- Job: the visible ring of a pool robot's body between chassis and upper shell. It is also a wall of the suction chamber.
- Datum: robot's centre at floor level; x across, y along, z up.
- Chassis: flange top at z 119, with a lip 285.6 x 275.6 mm standing up from it. Four 4.2 mm screws come from below at (±150, ±129).
- Upper shell, 424 mm wide, and two lids: they meet the ring along a line at z 176 mid-flank, 206 at y ±71 and 159 at the ends. The shell rests on four points at (±181, ±58, 226), over 3 mm feet clamped between, and is screwed from below.
- Track covers: beyond x ±166, tops at z 170.6 to y ±52, falling to 98 at y ±213.
- A latch at each end: 4 mm trunnions at y ±180.5, z 143, reaching x ±62. Its face, 108 mm wide, leans out 9.5° at the top and fills an opening in the ring's wall. It swings 9° against a 7 N spring seated at y ±166, z 158.
- Load: 150 N when lifted wet by the shell.
- Sun, chlorine, salt. 20,000 a year.

The ring must join its neighbours, leak little and last in the sun. ASA suits the sun, and 20,000 a year pays for an injection mould. The general wall is 2.6 mm.

A tongue at least 1.4 mm thick, and 2.4 mm at mid-flank, rises 4 mm above the seam, behind the shell and lids. It stands 0.15 mm from their walls, so water has no straight way in through the seam. The tongue stops at the latches. Each latch fills its opening with a gap of 0.3 mm or more round it, so a little water can pass straight in there.

Four hollow posts carry the shell. Their 9.6 mm bores let the screws in from below, under a 3 mm top. Each post carries about 38 N on 86 mm² of wall, so the lift hardly loads them. Arches cut into the flanks clear the track covers.

For each latch, two ribs have slots 4.3 mm wide that open upward, so the trunnions drop in. Bosses beside them take screws with washers that keep the trunnions down. Further ribs back the spring and stop the latch at both ends of its swing.

CAD program (build123d, mm):

```python
"""Lower body."""

import math
from functools import cache
from build123d import *

WALL = 2.6  # shells
DRAFT, SLIGHT = 0.7, 0.55  # of bosses, ribs and posts, and of pilot holes and the tongue's inner face, in degrees
COVE, RIB_COVE = 1.4, 0.9  # radii of inside corners between walls, and at the roots of ribs
PILOT = {2.9: 2.4, 3.5: 2.9, 4.2: 3.4}  # cored holes for thread-forming screws, at the mouth
CLEAR = {2.9: 3.2, 3: 3.4, 3.5: 3.9, 4: 4.5, 4.2: 4.6}
BOSS = {2.9: 6.2, 3.5: 7.2, 4.2: 8.6}
TUB_TOP = 119
BODY_SCREWS = [(sx * 150, sy * 129) for sx in (1, -1) for sy in (1, -1)]
HALF_W = 212
HALF_L = 195
SIDE_R = 740
FRONT_R = 1100
CORNER_R = 32
SKIRT_Z = 150  # height at which these plan sizes hold
BAND = [(TUB_TOP, 189, 183, 1500), (159, 205, 195, 1300), (182, 209.8, 196.8, 830), (212, 211, 197.4, 750)]
SEAM_LINE = [(43, 176, 8), (71, 206, 1), (115, 193, 150), (174, 159, 40), (230, 159)]
TONGUE_T, TONGUE_H, TONGUE_PLAY = 1.4, 4, 0.15  # it stands behind the seam, except at the latches, against leaks into the suction chamber
ARCH = [(52, 171, 200), (211, 99)]
ARCH_X = 163
FLOOR_OPENING = (143, 138)  # over the tub
POSTS = [(sx * 181, sy * 58) for sx in (1, -1) for sy in (1, -1)]
POST_Z = 226
LATCH_Y = -180.5
LATCH_Z = 143
LATCH_TILT = 9.5
LATCH_OUTLINE = [(51, -4.5, 7), (54, 16, 15), (50.5, 26.5, 6), (20, 28.5, 200)]
LATCH_GAP = 0.3
TRUNNION_D = 4
KEEPER = (62, -173.5)
KEEPER_Z = LATCH_Z + TRUNNION_D / 2 + 0.2  # washers that keep the trunnions in
LATCH_STOP_X, LATCH_STOP_Y, LATCH_STOP_Z = 7, -172.5, 168  # place, front and top of the ribs that the pushed latch meets
SPRING_Z = 158
SPRING_BACK = -166
SPRING_D = 8


def tan(degrees):
    return math.tan(math.radians(degrees))


def both(half):
    """A half outline and its mirror image."""
    return [*half, *[(-p[0], *p[1:]) for p in reversed(half)]]


def oblong(u, v, radius=0, at=(0, 0)):
    """The corners of a rectangle, from its half sizes."""
    return [(at[0] + a * u, at[1] + b * v, radius) for a, b in ((1, -1), (1, 1), (-1, 1), (-1, -1))]


def outline(corners, plane=Plane.XY, inset=0.0):
    """The closed wire through corners (u, v) or (u, v, radius), moved in by inset."""
    points = [Vector(*c[:2]) for c in corners]
    hand = math.copysign(1, sum(a.cross(b).Z for a, b in zip(points, points[1:] + points[:1])))
    turns = []
    for k, corner in enumerate(corners):
        come, go = (points[k] - points[k - 1]).normalized(), (points[(k + 1) % len(points)] - points[k]).normalized()
        bend = math.atan2(come.cross(go).Z, come.dot(go))
        inward = Vector(0, 0, hand).cross(come + go).normalized()
        at = points[k] + inward * (inset / math.cos(bend / 2))
        radius = max(corner[2] - inset * hand * math.copysign(1, bend), 0.3) if len(corner) > 2 and corner[2] else 0
        leg = radius * math.tan(abs(bend) / 2)
        turns.append((at - come * leg, at + (go - come).normalized() * radius * (1 / math.cos(bend / 2) - 1), at + go * leg, radius))
    edges = []
    for (start, middle, end, radius), following in zip(turns, turns[1:] + turns[:1]):
        assert (following[0] - end).dot(following[2] - end) >= 0, (corners, end)
        if radius:
            edges.append(Edge.make_three_point_arc(*map(plane.from_local_coords, (start, middle, end))))
        edges.append(Edge.make_line(*map(plane.from_local_coords, (end, following[0]))))
    return Wire(edges)


def prism(corners, plane, start, end, inset=0.0, draft=0.0):
    """An outline extruded from start to end along the plane's normal; it narrows by the draft on its way."""
    first = outline(corners, plane.offset(start), inset)
    if not draft:
        return Solid.extrude(Face(first), plane.z_dir * (end - start))
    return Solid.make_loft([first, outline(corners, plane.offset(end), inset + abs(end - start) * tan(draft))], ruled=True)


def pin(d, start, end, draft=0.0):
    """A round pin, boss or bore of diameter d at start; it narrows by the draft on its way."""
    way = Vector(end) - Vector(start)
    plane = Plane(origin=start, z_dir=way)
    return Solid.make_cone(d / 2, d / 2 - way.length * tan(draft), way.length, plane) if draft else Solid.make_cylinder(d / 2, way.length, plane)


def upright(d, at, start, end, draft=0.0):
    return pin(d, (*at, start), (*at, end), draft)


def sharp_edges(part, where, turn=30):
    """The edges at which a part's skin turns by more than an angle, by the place of their middle, each with the way across it."""
    normals = {}
    for face in part.faces():
        for edge in face.edges():
            if where(edge @ 0.5):
                normals.setdefault(edge, []).append(face.normal_at(edge @ 0.5))
    return {edge: pair[0] - pair[1] for edge, pair in normals.items() if len(pair) == 2 and pair[0].get_angle(pair[1]) > turn}


def inside_corners(part, where=lambda at: True):
    return [edge for edge, across in sharp_edges(part, where).items() if all(part.is_inside(edge @ 0.5 + across * s) for s in (0.1, -0.1))]


def near(at, places, reach):
    return any(math.dist((at.X, at.Y), place) < reach for place in places)


def plan(z, half_w, half_l, side_r, inset):
    """The body seen from above: two flanks, two ends and four corners, all tangent arcs."""
    flank, end = Vector(half_w - side_r, 0, z), Vector(0, half_l - FRONT_R, z)
    span, a, b = (end - flank).length, side_r - CORNER_R, FRONT_R - CORNER_R
    along, way = (a * a - b * b + span * span) / 2 / span, (end - flank).normalized()
    centre = flank + way * along + Vector(0, 0, 1).cross(way) * math.sqrt(a * a - along * along)
    u, v = (centre - flank).normalized(), (centre - end).normalized()
    p, q, r = (centre + w * (CORNER_R - inset) for w in (u, (u + v).normalized(), v))
    at = lambda point, sx, sy: (sx * point.X, sy * point.Y, z)
    edges = []
    for s in (1, -1):
        edges += [Edge.make_three_point_arc(at(p, s, -s), (s * (half_w - inset), 0, z), at(p, s, s)), Edge.make_three_point_arc(at(p, s, s), at(q, s, s), at(r, s, s)),
                  Edge.make_three_point_arc(at(r, s, s), (0, s * (half_l - inset), z), at(r, -s, s)), Edge.make_three_point_arc(at(r, -s, s), at(q, -s, s), at(p, -s, s))]
    return Wire(edges)


def below_seam(lift=0.0):
    return prism([(-230, 100), *both([(y, z + lift, *r) for y, z, *r in SEAM_LINE[::-1]])[::-1], (230, 100)], Plane.YZ, -260, 260)


def arches(inset=0.0):
    """The room over each track."""
    corners = both([*ARCH, (ARCH[-1][0], 60)])
    room = (prism(corners, Plane.YZ, 150, 260, -inset) - prism(oblong(ARCH_X - inset, 300), Plane.XY, 180, 50, draft=1)).solid()
    room = room.fillet(COVE + inset, [edge for edge in room.faces().sort_by(Axis.X)[0].edges() if edge.center().Z > ARCH[-1][1]])
    return [end * room for end in ENDS]


@cache
def band(inset=0.0):
    """The white lower body as one solid."""
    with BuildPart() as body:
        lift = lambda z: inset * (z == TUB_TOP)
        add(Solid.make_loft([plan(z + lift(z), w + lift(z) * 0.45, l + lift(z) * 0.35, r, inset * 1.05) for z, w, l, r in BAND]))
        fillet(body.faces().sort_by(Axis.Z)[0].edges(), 7 - inset)
        add(arches(inset), mode=Mode.SUBTRACT)
    return body.part.solid()


LATCH_PLACE = Location((0, LATCH_Y, LATCH_Z), (LATCH_TILT, 0, 0))
ENDS = [Rot(0, 0, 0), Rot(0, 0, 180)]  # front and rear, or right and left
TAIL = (-15, 0, 3)  # the latch's tail: its end, front and back


def latch_seat(gap=LATCH_GAP):
    """In the lower body, open at the top."""
    foot, (width, height, _) = LATCH_OUTLINE[:2]
    return LATCH_PLACE * prism(both([foot, (width, height), (width + 0.4, 40)]), Plane.XZ, 0, 25, -gap)


def tongue():
    """The room inside the tongue, and all that lies under the tongue's top."""
    inset = WALL + TONGUE_PLAY
    inside = Solid.make_loft([plan(z, HALF_W - 1.45, HALF_L, SIDE_R + 50, inset + TONGUE_T + 0.25 - (z - 163) * tan(SLIGHT)) for z in (TUB_TOP, 215)], ruled=True)
    outside = Solid.make_loft([plan(z, HALF_W, HALF_L, SIDE_R, inset + (z - SKIRT_Z) * tan(1)) for z in (SKIRT_Z, 214)], ruled=True)
    return inside, outside & below_seam(TONGUE_H)


def post_bores():
    return [upright(9.6, at, POST_Z - 3, 140, -DRAFT) for at in POSTS]


floor, cradle_top = TUB_TOP + 1, KEEPER_Z
rest = (LATCH_PLACE * Pos(0, TAIL[2], TAIL[0])).position.Y
with BuildPart() as fittings:  # bearings, stops and spring pocket of one latch
    for s in (1, -1):
        add(prism(oblong(1.4, 6, at=(s * 57.5, LATCH_Y + 1.5)), Plane.XY, floor, cradle_top, draft=DRAFT))
        add(upright(BOSS[4.2], (s * KEEPER[0], KEEPER[1]), cradle_top, floor, -DRAFT))
        add(upright(PILOT[4.2], (s * KEEPER[0], KEEPER[1]), cradle_top, TUB_TOP + WALL, SLIGHT), mode=Mode.SUBTRACT)
        add(prism(oblong(1.5, 7, at=(s * LATCH_STOP_X, LATCH_STOP_Y + 7)), Plane.XY, floor, LATCH_STOP_Z, draft=DRAFT))
    add(prism([(LATCH_Y - 2.15, cradle_top - 4.3, 2.1), (LATCH_Y + 2.15, cradle_top - 4.3, 2.1), (LATCH_Y + 2.4, 160), (LATCH_Y - 2.4, 160)], Plane.YZ, -62.5, 62.5), mode=Mode.SUBTRACT)
    add(prism(oblong(LATCH_STOP_X + 0.5, 1.5, at=(0, SPRING_BACK + 1.1)), Plane.XY, floor, SPRING_Z + 5, draft=DRAFT))
    for front, top in ((rest - 0.05, LATCH_Z + TAIL[0] + 5), (LATCH_STOP_Y, SPRING_Z - SPRING_D / 2 - 0.2)):  # the tail's rest and the spring's bed
        add(prism(oblong(1.4, (SPRING_BACK + 1 - front) / 2, at=(0, (SPRING_BACK + 1 + front) / 2)), Plane.XY, floor, top, draft=DRAFT))
inside, under_tongue = tongue()
hollow = band(WALL).fillet(COVE, band(WALL).faces().sort_by(Axis.Z)[0].edges().filter_by_position(Axis.Y, -1, 1))
with BuildPart() as body:
    add(band())
    add(hollow & inside, mode=Mode.SUBTRACT)
    add(below_seam() + under_tongue, mode=Mode.INTERSECT)
    add([end * latch_seat() for end in ENDS], mode=Mode.SUBTRACT)
    add(prism(oblong(*FLOOR_OPENING, 8), Plane.XY, 110, 130), mode=Mode.SUBTRACT)
    add([end * (fittings.part & band(WALL / 2)) for end in ENDS])
    add([upright(14.2, at, POST_Z, 150, -DRAFT).cut(*arches(WALL / 2)) for at in POSTS])  # hollow posts that carry the shell
    add(post_bores() + [upright(CLEAR[4.2], at, POST_Z - 4, POST_Z) for at in POSTS], mode=Mode.SUBTRACT)
    add([upright(BOSS[4.2], at, TUB_TOP + 16, floor, -DRAFT) for at in BODY_SCREWS])
    fillet(inside_corners(body.part, lambda at: near(at, BODY_SCREWS, 6) or near(at, POSTS, 9) and at.Z < ARCH[0][1] + 4), RIB_COVE)
    fillet(inside_corners(body.part, lambda at: near(at, [(0, SPRING_BACK), (0, -SPRING_BACK)], LATCH_STOP_X - 0.5) and abs(at.Y) < 1 - SPRING_BACK and at.Z > floor + 5), RIB_COVE)
    add([upright(PILOT[4.2], at, TUB_TOP, TUB_TOP + 16, SLIGHT) for at in BODY_SCREWS], mode=Mode.SUBTRACT)

result = body.part
```
